Gripper hoses are plugged in by hand at the lower end of a robot's arm, at every gripper change. The part that holds the couplings is needed 400 times a year.

Datum: x out from the arm's side face, y from the arm's middle (negative toward the mould), z up from the arm's foot.

- Six straight push-in couplings with M12 threads, 14 mm across flats, gripper side down.
- Their hoses come from a duct that ends at z = 352 and covers x = 0 to 35, y = -30 to 20.
- Four 4 mm lines run straight down past the part at x = 5.7, y = -14 to 1, and must not be cut.
- The arm's wall is thick enough for threads along y = 9.

Allow for a 100 N tug on any hose. The side toward the mould gets knocked.

An angle does the job: one leg on the arm, the other as a shelf for the couplings. It is laser-cut from 3 mm steel and bent.

The couplings stand in two rows of three, 17 mm apart along the row and 25 mm between rows. Hexagons in a row stand only 3 mm apart, too close for an open spanner, so the couplings are tightened with a thin-walled socket. The shelf reaches 64 mm from the arm at z = 253, almost 100 mm below the duct, so the hoses can spread to their places.

A slot through the bend lets the four thin lines pass. It leaves 31 mm of bend. A 100 N tug on the outermost coupling acts 50 mm away and gives 100 × 50 / (31 × 3² / 6) = 108 N/mm², under half of S235's yield.

A second flange, 64 mm deep like the shelf, is bent out on the mould side and shields all six hoses between duct and shelf. A flange 27 mm deep would cover only the inner two and leave the other four hoses open to knocks: their couplings stand at x = 36 and 53, up to 26 mm past its edge. Two M4 screws sit on the line y = 9, where the arm can take threads.

The part in FreeCAD (millimetres):

```python
"""Coupling bracket. Carries the gripper's air and vacuum couplings, with a guard before their hoses.

Here x starts at the arm's middle, 25 mm inside the side face that the brief measures from; y and z are the brief's.
"""

import FreeCAD as App
import Part
from FreeCAD import Vector

X, Y, Z = Vector(1, 0, 0), Vector(0, 1, 0), Vector(0, 0, 1)
CLEARANCE = {3: 3.4, 4: 4.5, 5: 5.5, 6: 6.6, 8: 9, 12: 13.5}

ARM_W = 50
ARM_D = 60
TIE_RODS = [(x, y) for x in (-19.5, 19.5) for y in (-17, 17)]  # long screws into the arm's foot, about an axis at y = -8
ARM_PORTS = [(x, y - 8) for x, y in TIE_RODS]
ARM_RIB_Y = ARM_PORTS[1][1]
COUPLING_T, COUPLING_Z, COUPLINGS = 3, (253, 348), [(x, y) for x in (44, 61, 78) for y in (-13, 12)]
COUPLING_BOLTS = [(ARM_W / 2, ARM_RIB_Y, z) for z in (305, 338)]


def block(x, y, z):
    """A box between the limits given."""
    return Part.makeBox(x[1] - x[0], y[1] - y[0], z[1] - z[0], Vector(x[0], y[0], z[0]))


def rounds(d, length, starts, way=Z):
    """Cylinders that run from each start along way."""
    return [Part.makeCylinder(d / 2, length, Vector(*start), way) for start in starts]


def folded(line, t, radius):
    """The section of bent sheet: line is one of its faces, and the metal lies inside its right-angled bend."""
    start, corner, end = [Vector(*p) for p in line]
    before = (corner - start).normalize()
    after = (end - corner).normalize()
    inward = (after - before).normalize()
    outer = radius + t
    centre = corner + (after - before) * outer

    near = [start, centre - after * outer, centre - inward * outer, centre + before * outer, end]
    far = [start + after * t, centre - after * radius, centre - inward * radius, centre + before * radius, end - before * t]
    edges = [
        Part.LineSegment(near[0], near[1]).toShape(),
        Part.Arc(near[1], near[2], near[3]).toShape(),
        Part.LineSegment(near[3], near[4]).toShape(),
        Part.LineSegment(near[4], far[4]).toShape(),
        Part.LineSegment(far[4], far[3]).toShape(),
        Part.Arc(far[3], far[2], far[1]).toShape(),
        Part.LineSegment(far[1], far[0]).toShape(),
        Part.LineSegment(far[0], near[0]).toShape(),
    ]
    return Part.Face(Part.Wire(edges))


x, front, (low, high), t = ARM_W / 2, -ARM_D / 2 - 3, COUPLING_Z, COUPLING_T
back = front + 9
shelf = folded([(x, back, high), (x, back, low), (89, back, low)], t, t).extrude(Y * (28 - back))
foot = low + 10
guard = folded([(x, front + 10, foot), (x, front, foot), (89, front, foot)], t, t).extrude(Z * (high - foot))  # the guard, as deep as the shelf
part = shelf.fuse(guard).removeSplitter()

part = part.cut(block((x, 34), (-17, 4), (low - t, low + 10)))  # for the wrist's lines
part = part.cut(rounds(CLEARANCE[4], t, COUPLING_BOLTS, X))
part = part.cut(rounds(12.4, t, [(u, v, low) for u, v in COUPLINGS]))

result = part.removeSplitter()
Part.show(result)
```
